A fuse link's indicator flag is carried on a drawn brass retainer, and this small part joins the two. Once assembled they never come apart, although the spring throws them up by 6 mm into a stop.

Taking the top of a wire's head, inside the retainer, as zero height:

- The retainer has a 3.0 mm bore, 0.2 mm wall and a floor sloping at 18° up from the wire's head. The part goes in from above and must trap the head.
- The plastic flag's underside is to lie at 5.4 mm. Its socket is 2.3 mm in diameter and 1.2 mm deep.
- The spring force through the joints is 3.4 N at first, plus the jolt at the stop.
- No adhesive can be used so near the wire.
- 300,000 a year are wanted.

Two press fits on one axis make a stepped pin. At this number it is cold-headed from brass wire, which suits a shape without undercuts, and knurls on shank and stem give the fits their hold.

The shank is 3.1 mm in diameter, 0.1 mm over the retainer's bore, and 5.4 mm long, so its shoulder sets the flag's height. A 0.8 mm chamfer at the lower end guides it into the thin retainer and leaves a flat 1.5 mm across, which closes over the wire's head as its rim meets the sloping floor.

The stem is 2.4 mm in diameter and 1.2 mm high, again 0.1 mm over its socket, with a 0.2 mm lead. The jolt at the stop has still to be tried on both fits.

The model, in build123d:

```python
"""Plug. Pressed home in the retainer, onto the wire's head.

Here z = 0 is the shoulder under the flag, 5.4 above the top of the wire's head.
"""

from math import radians, tan
from build123d import *

LENGTH = 78.5
LUG_GAP = 44  # between the gripping lugs on the fuse link's two end plates; IEC 60269-2 allows 43.5 to 46.5
PLATE_T = 2
PORT_D = 5.8
FIT = 0.1
WIRE_HEAD_D = 0.45
WIRE_HEAD_H = 0.15
FUNNEL = 18
CUP_T = 0.2
CUP_H = 7.6
SPRING_D = 4.8
SPRING_L = 7
RETAINER_D = 3.4
RETAINER_H = 5
STEM_D, STEM_H, STEM_LEAD, PLUG_LEAD = 2.4, 1.2, 0.2, 0.8
MID = LENGTH / 2
PLATE_IN = MID + LUG_GAP / 2
PLATE_OUT = PLATE_IN + PLATE_T
SLOPE = tan(radians(FUNNEL))
CUP_TOP = PLATE_OUT + CUP_T
SPRING_Z = CUP_TOP - CUP_H + CUP_T - SLOPE * (PORT_D - CUP_T - SPRING_D) / 2
RETAINER_TOP = SPRING_Z + SPRING_L + CUP_T
WIRE_Z = RETAINER_TOP - RETAINER_H + CUP_T - SLOPE * (RETAINER_D - CUP_T - WIRE_HEAD_D) / 2
PLUG_R = (RETAINER_D + FIT) / 2 - CUP_T
PLUG_L = CUP_TOP - WIRE_Z - WIRE_HEAD_H
HANGING = (Align.CENTER, Align.CENTER, Align.MAX)
STANDING = (Align.CENTER, Align.CENTER, Align.MIN)

with BuildPart() as plug:  # shank and stem are knurled, but drawn plain
    Cylinder(PLUG_R, PLUG_L, align=HANGING)
    chamfer(plug.edges().sort_by(Axis.Z)[0], PLUG_LEAD)
    Cylinder(STEM_D / 2, STEM_H, align=STANDING)
    chamfer(plug.edges().sort_by(Axis.Z)[-1], STEM_LEAD)

result = plug.part
```
